A robot's dust and water drawer is held by one latch, which a finger presses down 4 mm and by which the same finger then pulls the drawer out. Measured from the centre of the latch's well and the underside of the drawer's lid, the well is 16 mm wide and 10 mm long, and a 6 mm compression spring of 2.5 to 3.4 N stands on its floor 34 mm down. The lid, 2 mm thick, has a slot 10.4 mm wide from 2.1 mm behind to 2.7 mm ahead of centre. Above it, the body's keeper has its lower edge at 5 mm and its front face 2.25 mm behind centre. A finger pocket 26 mm wide, with its floor at −30.3 mm, runs from 6.6 to 20.4 mm behind, joined to the well by an 11.2 mm slot. The dry drawer pulls with 108 N in a parcel drop; 100,000 a year.

The latch slides in a plastic well that may get wet, so it is moulded in acetal, which needs no grease. Its body, 15 × 9 mm and 30 mm tall, is guided over that whole height and does not jam when pressed off centre. The spring stands inside it in a 6.9 mm bore.

The bolt passes the lid and overlaps the keeper by 2.2 mm. Pressed down by 4 mm, it clears by 1.8 mm. Its front is sloped, so the drawer latches when pushed in. In a drop the bolt bends over the lid's edge: 108 N × 4.1 mm / 31.5 mm³ = 14 MPa, which acetal bears easily.

A neck 10 mm wide leads to a paddle 3 mm thick in the finger pocket. At its outer edge a lip rises 4.5 mm. The finger presses the paddle, hooks behind the lip and pulls, in one movement.

CAD program (CadQuery, mm):

```python
"""Tank latch; the tank is the drawer. A finger in the pocket presses the paddle down, and draws the tank out by the paddle's lip.

Drawn in the robot's coordinates: the well's centre is at x = 0, y = -144.2, the underside of the drawer's lid at z = 71, and behind is -y.
"""

import math

import cadquery as cq

WALL = 2
RIB = 1.6
DRAFT = 0.6
ROOF_Z = 78
BAY_TOP = 76
TANK_R = 164.6
TANK_TOP = 71
CATCH_HALF = 7.5
CATCH_Y = (-148.7, -139.7)
CATCH_Z = 41
CATCH_SPRING_D = 6
CATCH_SPRING_Y = sum(CATCH_Y) / 2
CATCH_TAB_Z = (45, 48)
GRIP_HALF = 13
GRIP_Y = CATCH_Y[0] - 0.5 - RIB
GRIP_LIP = 4.5


def plane_at(z, y=0):
    return cq.Workplane("XY", origin=(0, y, z))


def lean(height):
    """How far a drafted side moves inward over a height."""
    return height * math.tan(math.radians(DRAFT))


y0, top = CATCH_Y[0], ROOF_Z + 0.2

# The catch's body, drafted both ways from the underside of the paddle
catch_plan = cq.Sketch().rect(2 * CATCH_HALF, CATCH_Y[1] - CATCH_Y[0]).vertices().fillet(1)
body = plane_at(CATCH_TAB_Z[0], CATCH_SPRING_Y).placeSketch(catch_plan).extrude(TANK_TOP - CATCH_TAB_Z[0], taper=DRAFT)
foot = (
    plane_at(CATCH_TAB_Z[0], CATCH_SPRING_Y)
    .workplane(invert=True)
    .placeSketch(catch_plan)
    .extrude(CATCH_TAB_Z[0] - CATCH_Z, taper=DRAFT)
)

# The paddle with its tongue to the body
half = GRIP_HALF - 0.7
outer_r, inner_r = TANK_R - 0.2, TANK_R - 2
outer_y = -math.sqrt(outer_r**2 - half**2)
paddle = (
    plane_at(CATCH_TAB_Z[0])
    .moveTo(-half, outer_y)
    .threePointArc((0, -outer_r), (half, outer_y))
    .lineTo(half, GRIP_Y - 0.7)
    .lineTo(5, GRIP_Y - 0.7)
    .lineTo(5, y0 + 1)
    .lineTo(-5, y0 + 1)
    .lineTo(-5, GRIP_Y - 0.7)
    .lineTo(-half, GRIP_Y - 0.7)
    .close()
    .extrude(CATCH_TAB_Z[1] - CATCH_TAB_Z[0])
)

# The lip along the paddle's round edge: a drafted ring, cut to the paddle's width by drafted sides
lip_z = (CATCH_TAB_Z[1], CATCH_TAB_Z[1] + GRIP_LIP)
lip_lean = lean(GRIP_LIP)
lip_width = (
    cq.Workplane("XZ", origin=(0, GRIP_Y, 0))
    .polyline([(-half, lip_z[0]), (half, lip_z[0]), (half - lip_lean, lip_z[1]), (-half + lip_lean, lip_z[1])])
    .close()
    .extrude(20)
)
lip = (
    cq.Workplane("XZ")
    .polyline([(inner_r, lip_z[0]), (outer_r, lip_z[0]), (outer_r - lip_lean, lip_z[1]), (inner_r + lip_lean, lip_z[1])])
    .close()
    .revolve(360, (0, 0, 0), (0, 1, 0))
    .intersect(lip_width)
)

# The hook above the lid
hook = (
    cq.Workplane("YZ")
    .polyline([(y0 + 2.6, TANK_TOP), (y0 + 7, TANK_TOP), (y0 + 6.95, BAY_TOP - 1), (y0 + 3.6, top), (y0 + 2.67, top)])
    .close()
    .extrude(5, both=True)
)

# The spring's pocket, and a slot on either side of it
spring_r = (CATCH_SPRING_D + 0.9) / 2
spring_depth = TANK_TOP - WALL - CATCH_Z
spring = plane_at(CATCH_Z, CATCH_SPRING_Y).eachpoint(
    cq.Solid.makeCone(spring_r, spring_r - lean(spring_depth), spring_depth), useLocalCoordinates=True
)
slot_x = (4.7, CATCH_HALF - 1.3)
slots = (
    plane_at(CATCH_Z, CATCH_SPRING_Y)
    .rarray(sum(slot_x), 1, 2, 1)
    .rect(slot_x[1] - slot_x[0], CATCH_Y[1] - CATCH_Y[0] - 2.6)
    .extrude(8, taper=DRAFT)
)

result = body.union(foot).union(paddle).union(lip).union(hook).cut(spring).cut(slots)
```
